A turnover fixture for welding needs a backbone between its two end flanges, whose inner faces are 1,540 mm apart. The flanges are 150 mm square and carry the trunnions on the backbone's own axis. Eight locator plates with feet 90 mm wide, and six 40 mm cross tubes, are welded along its top. Fixture and work together weigh about 150 kg, spread along the length. The whole turns through any angle, so the load may come from any side, and the locators should stay in line within half a millimetre. It is painted and lives among weld spatter. Twenty are wanted a year.

Because the load comes from every side in turn, a square tube suits better than a channel or an I-section: it is equally stiff both ways and resists twist. I take S235 tube of 100 × 100 × 5 mm, sawn square to 1,540 mm and welded between the flanges.

As a simple beam under 1,500 N it sags 5 × 1,500 × 1,540³ / (384 × 210,000 × 2.8 × 10⁶) = 0.12 mm. An 80 mm tube would sag twice that, still within the limit, but couldn't carry the 90 mm locator feet. Even at 100 mm the rounded corners leave 80 mm flat, so the welds must fill the last 5 mm on each side. Welding will pull the tube more than the load does, so the locators are set after the cross tubes.

The model, in CadQuery:

```python
"""Fixture spine."""

import cadquery as cq

SPINE_X = (1330, 2900)
SPINE_TUBE = 100
SPINE_WALL = 5
SPINE_FLANGE = 15


def square_tube(side, wall, z0, z1):
    outer = cq.Sketch().rect(side, side).vertices().fillet(2 * wall)
    inner = cq.Sketch().rect(side - 2 * wall, side - 2 * wall).vertices().fillet(wall)
    plane = cq.Workplane("XY").workplane(offset=z0)
    tube = plane.placeSketch(outer).extrude(z1 - z0)
    bore = plane.placeSketch(inner).extrude(z1 - z0)
    return tube.cut(bore)


SPINE_LENGTH = SPINE_X[1] - SPINE_X[0] - 2 * SPINE_FLANGE
side = SPINE_TUBE
wall = SPINE_WALL
length = SPINE_LENGTH

result = square_tube(side, wall, 0, length)
```
